- Tells a microtome's controller whether the wheel brake is on, by showing itself to an inductive switch.
- Datum: axis and top end of the brake bolt, 8 mm thick, with an M4 thread. A 15 mm rubber pad with an M4 stud screws in on top.
- The bolt drops 1.2 mm when the brake is freed.
- The switch lies beside the bolt, 5 to 13 mm from its axis, and senses steel upward at 2.5 mm. Its top is 3.1 mm below the datum when braked.
- The switch's screw head stands 2.4 mm above it, beginning 12 mm to the side.
- A fixed steel wall stands 19 mm from the axis, beyond the switch.
- The flag must not turn away from the switch.
- 300 yearly.

The bolt's own movement does the switching. A flat plate under the pad is 3.1 mm above the switch when braked and 1.9 mm when free, on either side of its 2.5 mm range. It has to be steel for the switch to see it, and 1.9 mm sheet, laser-cut and zinc plated, needs no bending.

A 4.5 mm hole takes the pad's stud, so the pad clamps the plate and no extra screw is needed. The plate reaches 18.2 mm toward the wall and so covers the switch. The 0.8 mm left there also keeps it in line: after about 8° of turn a corner touches the wall.

Its half width is 9 mm, which stays 3 mm clear of the switch's screw head. That matters because the plate sinks lower than the top of that head when the brake is free.

The model, in OpenSCAD:

```openscad
// Brake flag.

$fn = 96;

CLEAR_4 = 4.5;  // ISO 273 medium
THIN = 1.9;
BRAKE_Y = -120;
POST_Y = [-139, -108];

eps = 0.01;

// A plate between limits, with its upright edges rounded.
module block(xs, ys, zs, r) {
    translate([xs[0], ys[0], zs[0]])
        linear_extrude(zs[1] - zs[0])
            offset(r) offset(delta = -r)
                square([xs[1] - xs[0], ys[1] - ys[0]]);
}

module flag() {
    difference() {
        block([-9, 9], [POST_Y[0] + 0.8 - BRAKE_Y, 8], [0, THIN], r = 2);
        translate([0, 0, -eps])
            cylinder(d = CLEAR_4, h = THIN + 2 * eps);
    }
}

flag();
```
